Could you take on a leg for a six-legged toy beetle? It steps 27 times a second, driven by an acetal crank.

Measure from the crank's axis and its flat face. The crank pin is 2.2 mm across and circles at a radius of 1.6. A fixed 1 mm steel pin stands 6.1 mm out from the axis, in a bed level with the crank's face and 2.2 mm long in the leg's direction. The leg must slide and swing on that pin. A ceiling lies 2.95 mm above the face.

The housing wall ends 7.4 mm out, and the leg passes through an opening in it, 3.8 mm wide at the steel pin and flaring outward by 15° on each side. With the crank pin as origin and the leg pointing straight out, the foot meets the floor about 15 mm out, 2 mm towards the head and 24 mm below the crank's face. The whole mechanism leans at 35°.

The foot carries 0.12 N. A stalled drive pushes it with up to 2 N in mid-stride, and children will pull at it. Quantity: 100,000 a year.

Children will force this leg, so it should bend before it snaps. I mould it in nylon, which also runs well on the acetal crank.

The tail is flat and 2.8 mm thick, which leaves 0.15 mm under the ceiling. A 2.3 mm eye fits the crank pin. As the crank turns, the fixed pin travels 1.6 mm each way along the tail. The slot for it is 1.1 mm wide and 4.6 long, with 0.2 mm to spare at each end. Wings at the eye make the tail 6 mm wide there, so that it can't roll between crank and ceiling.

Outside the housing the tail runs into a blade 1.8 mm thick, which follows the 35° slope up to a knee and drops to a foot rounded at 0.8 mm. The blade is turned by 8° and leans by 2.5° to bring the foot forward to its place. Knee and ankle are fixed bends, so the leg stays one piece.

The model, in OpenSCAD:

```openscad
// Left middle leg. The crank pin's axis is z, the tail runs along +x, and the beetle's head is towards -y.
//
// Heights along z are called w. They start 2.7 mm below the crank's flat face.

$fn = 96;

EPS = 0.01;
CEILING = 5.65;  // w of the housing's ceiling
LEAD_IN = 0.2;  // the chamfer at the mouth of a hole
GEAR_W = 1.15;  // w of the crank's underside
GEAR_T = 1.55;
GEAR_TOP = GEAR_W + GEAR_T;
END_PLAY = 0.15;  // of gears and legs, under the ceiling
RUN = 0.1;  // a bore is so much larger than what it turns on
THROW = 1.6;
CRANK_PIN_D = 2.2;
PIN_D = 1.0;
PIN_RUN = PIN_D + RUN;
GUIDE_REACH = 6.1;  // from a crank's axis to its guide pin
TAIL_B = 3.2;
TAIL_L = 8.0;  // from the eye to the middle of its round end
FILM = 0.05;  // of grease, under the tail
TAIL_W0 = GEAR_TOP + FILM;  // it lies on the crank's face and on the bed round its guide pin
TAIL_W1 = CEILING - END_PLAY + FILM;
BED_B = 2.2;  // along the tail
ROOT_W0 = 1.5;  // the deeper part of the root, which stays outside the bed
ROOT_FROM = GUIDE_REACH + THROW + BED_B / 2 + 0.35;
EYE_D = 4.0;
EYE_BORE = CRANK_PIN_D + RUN;
WINGS = [3.2, 6.0];  // long and wide: between crank and ceiling they keep the leg from rolling
WINGS_X = 1.0;
SLOT_ROOM = 0.15;  // at each end
BLADE_FROM = 7.0;  // here a blade turns and leans against its tail
BLADE_T = 1.8;
BLADE_EDGE_R = 0.65;
KNEE_R = 1.3;
ANKLE_R = 3;
TOE_R = 0.8;
HEEL_R = 0.5;
ARMPIT_R = 0.3;

// the points are along the blade and w
turn = -8;
lean = -2.5;
knee = [6.6, 5.4];
ankle = [10.1, -5.6];
toe = [8.8, -20.9];
heel = [7.4, -6.3];
armpit = [2.9, 1.5];
FAR = 60;

top = TAIL_W1 - 0.05;
inner = ROOT_FROM - 0.4 - BLADE_FROM;

function arc(centre, r, from, to) =
    let (n = ceil(abs(to - from) * $fn / 360))
    [for (i = [0:n]) let (a = from + (to - from) * i / n) centre + r * [cos(a), sin(a)]];

// The direction from the toe's centre to where the line from a corner touches it.
function toe_angle(corner, side) =
    let (way = corner - toe)
    atan2(way.y, way.x) + side * acos(TOE_R / norm(way));

function toe_point(corner, side) =
    let (a = toe_angle(corner, side)) toe + TOE_R * [cos(a), sin(a)];

// A rounded corner of a clockwise outline, moved inwards by inset.
function bend(before, corner, after, r, inset) =
    let (
        u = (before - corner) / norm(before - corner),
        v = (after - corner) / norm(after - corner),
        half = acos(u * v) / 2,
        m = (u + v) / norm(u + v),
        s = sign(cross(u, v)),  // 1 at an outer corner, -1 at an inner one
        middle = atan2(m.y, m.x) + 180
    )
    arc(corner + m * r / sin(half), r - s * inset, middle + s * (90 - half), middle - s * (90 - half));

// The blade's outline, moved inwards everywhere but at its inner end.
function profile(inset) = concat(
    bend(toe_point(heel, 1), heel, armpit, HEEL_R, inset),
    bend(heel, armpit, [inner, ROOT_W0], ARMPIT_R, inset),
    [
        [inner, ROOT_W0 + inset],
        [inner, top - inset * norm(knee - [inner, top]) / (knee.x - inner)]
    ],
    bend([inner, top], knee, ankle, KNEE_R, inset),
    bend(knee, ankle, toe_point(ankle, -1), ANKLE_R, inset),
    arc(toe, TOE_R - inset, toe_angle(ankle, -1), toe_angle(heel, 1) - 360)
);

// The blade lying flat, with its long edges rounded.
module flat_blade() {
    flank = BLADE_T / 2 - BLADE_EDGE_R;
    levels = concat(  // inset and height
        [for (a = [-90:7.5:0]) [BLADE_EDGE_R * (1 - cos(a)), BLADE_EDGE_R * sin(a) - flank]],
        [for (a = [0:7.5:90]) [BLADE_EDGE_R * (1 - cos(a)), BLADE_EDGE_R * sin(a) + flank]]
    );
    n = len(profile(0));
    last = len(levels) - 1;
    polyhedron(
        points = [for (level = levels) for (p = profile(level[0])) [p.x, p.y, level[1]]],
        faces = concat(
            [[for (i = [n - 1:-1:0]) i]],
            [for (k = [0:last - 1]) for (i = [0:n - 1]) [k * n + i, k * n + (i + 1) % n, (k + 1) * n + (i + 1) % n]],
            [for (k = [0:last - 1]) for (i = [0:n - 1]) [k * n + i, (k + 1) * n + (i + 1) % n, (k + 1) * n + i]],
            [[for (i = [0:n - 1]) last * n + i]]
        ),
        convexity = 6
    );
}

module blade() {
    pivot = (ROOT_W0 + TAIL_W1) / 2;
    difference() {
        translate([BLADE_FROM, 0, pivot])
            rotate([0, 0, turn])
                rotate([lean, 0, 0])
                    translate([0, 0, -pivot])
                        rotate([90, 0, 0])
                            flat_blade();
        // the tail passes over its bed
        translate([ROOT_FROM, 0, TAIL_W0])
            rotate([0, 180, 0])
                translate([0, -FAR / 2, 0])
                    cube(FAR);
    }
}

module tail() {
    translate([0, 0, TAIL_W0])
        linear_extrude(TAIL_W1 - TAIL_W0) {
            hull()
                for (x = [0, TAIL_L])
                    translate([x, 0]) circle(d = TAIL_B);
            circle(d = EYE_D);
            translate([WINGS_X, 0]) scale(WINGS / 2) circle(1);
        }
}

// A hole with a lead-in below, drawn out by travel to either side.
module hole(d, travel = 0) {
    hull()
        for (x = [-travel, travel])
            translate([x, 0, TAIL_W0])
                cylinder(h = TAIL_W1 - TAIL_W0 + EPS, d = d);
    hull()
        for (x = [-travel, travel])
            translate([x, 0, TAIL_W0 - EPS])
                cylinder(h = LEAD_IN + EPS, r1 = d / 2 + LEAD_IN + EPS, r2 = d / 2);
}

// The eye for the crank pin and the slot for the guide pin, each with a lead-in below.
module leg_holes() {
    hole(EYE_BORE);
    translate([GUIDE_REACH, 0, 0]) hole(PIN_RUN, THROW + SLOT_ROOM);
}

difference() {
    union() {
        tail();
        blade();
    }
    leg_holes();
}
```
